Please design the upper of two parallel links that carry the lifting arm of a 100 kg balancing manipulator. Datum is the head pivot; the elbow pivot lies 1,000 mm out. At each pivot the link is joined to a bearing boss, 90 mm in diameter and 111 mm long, lying across the link. The forks that hold the bosses are 120 mm wide inside. Separate caps, 76 × 13 × 4 mm, are welded to link and boss over and under each boss; they close the link's ends and lead its twist into the bosses.

The link takes 16 kN of tension in the proof test, and about 1.1 kN·m of twist when the load hangs to one side. At the ends of travel a stop pushes up on it with as much as 12 kN, through a plate 255 × 60 mm centred 465 mm from the datum; the plate's upper face lies 60 mm under the link's axis. Two hose clips with M4 screws go on the near side, at 370 and 600 mm, with the screws 27.5 mm under the axis. Indoor use, 60 a year.

The link must resist tension, twist and a push near mid length, so a closed section is right. I saw it from 120 × 80 × 4 mm hollow section in S355. The 120 mm height puts the underside exactly where the stop plate needs it, and 80 mm leaves 20 mm a side in the forks.

The stop decides the strength: 12 kN × 465 × 535 / 1,000 = 3.0 kN·m, over a section modulus of about 49 cm³, gives 61 MPa. Twist adds 1.1 kN·m / (2 × 116 × 76 × 4 mm³) = 16 MPa of shear, and tension about 11 MPa.

The tube runs from pivot axis to pivot axis, and both ends are coped to 90 mm. Each boss then sits in a half-round seat with 15 mm of tube above and below it, which gives a long weld. The two M4 holes go through one side wall only, 27.5 mm from the axis, where bending stress is under half of its peak.

The model, in FreeCAD:

```python
"""Upper link."""

import FreeCAD as App
import Part
from FreeCAD import Vector

LINK_L, LINK_H, LINK_W, LINK_WALL, LINK_CORNER = 1000, 120, 80, 4, 8
BOSS_D = 90
LINK_CLIPS, CLIP_SCREW, CLIP_THREAD = (370, 600), 17.5, 4
LINK_CLIP_Z = -10
Y = Vector(0, 1, 0)


def hole(shape, at, along, d, depth):
    return shape.cut(Part.makeCylinder(d / 2, depth, Vector(*at), along))


def rounded_box(width, height, corner, length):
    box = Part.makeBox(width, height, length, Vector(-width / 2, -height / 2, 0))
    upright = [e for e in box.Edges if abs(e.Vertexes[0].Z - e.Vertexes[1].Z) > length / 2]
    return box.makeFillet(corner, upright)


def box_tube(width, height, wall, corner, length):
    """A hollow section along z, width along x."""
    outer = rounded_box(width, height, corner, length)
    inner = rounded_box(width - 2 * wall, height - 2 * wall, corner - wall, length)
    return outer.cut(inner)


def link_tube():
    """Along z from the head's pivot; x is its height. Both ends are coped for the bosses."""
    tube = box_tube(LINK_H, LINK_W, LINK_WALL, LINK_CORNER, LINK_L)
    for z in (0, LINK_L):
        tube = hole(tube, (0, -LINK_W / 2, z), Y, BOSS_D, LINK_W)
    return tube


UPPER_LINK_HOLES = [(LINK_CLIP_Z - CLIP_SCREW, -LINK_W / 2, z) for z in LINK_CLIPS]

tube = link_tube()
for at in UPPER_LINK_HOLES:
    tube = hole(tube, at, Y, CLIP_THREAD, LINK_WALL)

result = tube
Part.show(result)
```
